- Connects one chip lead to a test board, without solder at the lead. Carries 1 A at up to 150 °C for days.
- Datum: board top z = 0, x measured outward from the chip's centre, in mm.
- Lead: foot 0.2 wide, toe at x 15.3, underside at z 8.3. It is pushed down about 0.5 and must meet 0.5 to 0.7 N and some wiping.
- Board: 1.6 thick, 0.8 hole at x 15.5, soldered.
- Anchorage: an insulating floor from z 0.7 to 2.1, slotted to suit, with room above it from x 13.8 to 23. A tool presses the contact in from above.
- Neighbours every 0.5. Slots 0.3 wide guide it at x 14.45 to 15.2 and 20.35 to 21.1.
- 720,000 a year, at a few cents each.

At a few cents each, the contact has to come from a single blanking die. Beryllium copper strip 0.2 mm thick leaves 0.3 mm to the neighbours. Nothing is folded, so the strip can be fully hard when it is cut, and gold plating follows.

The spring is a C, 0.43 mm wide, reaching out to x = 20.95 and back to the lead. Its softness is 145 mm³ / 174 N mm² = 0.83 mm/N, so 0.5 mm gives 0.6 N. The stress is about 590 MPa inside the bend, against a yield near 1,000 MPa. As the C closes, the tip moves inward by about 0.3 mm and wipes the lead.

A long foot spreads the load on the floor. Its toe and an upright peg at the outer end both stand clear of the spring, so the tool presses on them alone. The root is 0.9 mm wide with a 0.08 mm barb on each edge, and narrows to a 0.4 mm tail for the hole.

The model, in CadQuery:

```python
"""Inner contact."""

import cadquery as cq

ROWS = {"Inner": 15.5, "Outer": 20.5, "Middle": 18}
STRIP, TAIL_W, TAIL_Z, ROOT_W = 0.2, 0.4, -2.5, 0.9
ROOT_BARB, ROOT_BARB_Z = 0.08, (1.1, 1.6)  # a barb on each edge bites into the slot's end
FOOT_X, FOOT_Z = (13.9, 22.9), (2.1, 3.3)  # pressed home by toe and peg together, which both stand clear of the spring
ARM_W, ARM_END, BEND_R, BEND_X, BEND_Z, NECK_X = 0.43, 14.7, 1.65, 20.95, (3.65, 7), (17.6, 18.5)
TIP_X, TIP_Z, PEG_X, PEG_Z, CONTACT_R = (14.9, 15.6), 8.3, 22.4, 7.2, 0.15
RELIEF = 0.7


def contact_corners(row):
    """The contact's outline as five runs of (x, z, radius)."""
    (inner, outer), (sole, instep), (low, high) = FOOT_X, FOOT_Z, BEND_Z
    r, hollow = CONTACT_R, BEND_R - ARM_W
    barb = [(ROOT_W / 2, ROOT_BARB_Z[0], 0), (ROOT_W / 2 + ROOT_BARB, ROOT_BARB_Z[1], 0), (ROOT_W / 2, ROOT_BARB_Z[1], 0)]
    root = [(TAIL_W / 2, TAIL_Z, r), (TAIL_W / 2, RELIEF - 0.3, r), (ROOT_W / 2, RELIEF + 0.2, 0), *barb, (ROOT_W / 2, sole, 0)]
    return {
        "heel": [*[(ROWS[row] + w, z, k) for w, z, k in root], (outer, sole, r)],
        "peg": [(outer, PEG_Z, r), (PEG_X, PEG_Z, r)],
        "back": [(PEG_X, instep, r), (NECK_X[1], instep, r), (NECK_X[1], low, r),
                 (BEND_X, low, BEND_R), (BEND_X, high, BEND_R), (TIP_X[1], high, r), (TIP_X[1], TIP_Z, r)],
        "throat": [(TIP_X[0], TIP_Z, r), (ARM_END, high - ARM_W, r), (BEND_X - ARM_W, high - ARM_W, hollow),
                   (BEND_X - ARM_W, low + ARM_W, hollow), (NECK_X[0], low + ARM_W, r), (NECK_X[0], instep, r), (inner, instep, r)],
        "toe": [(inner, sole, r), *[(ROWS[row] - w, z, k) for w, z, k in root[::-1]]],
    }


row = "Inner"

corners = sum(contact_corners(row).values(), [])
contact = (
    cq.Workplane("XZ")
    .polyline([corner[:2] for corner in corners])
    .close()
    .extrude(STRIP / 2, both=True)
)
for radius in sorted({r for *_, r in corners if r}):
    edges = [
        contact.edges(cq.selectors.NearestToPointSelector((x, 0, z))).val()
        for x, z, r in corners
        if r == radius
    ]
    contact = contact.newObject(edges).fillet(radius)

result = contact
```
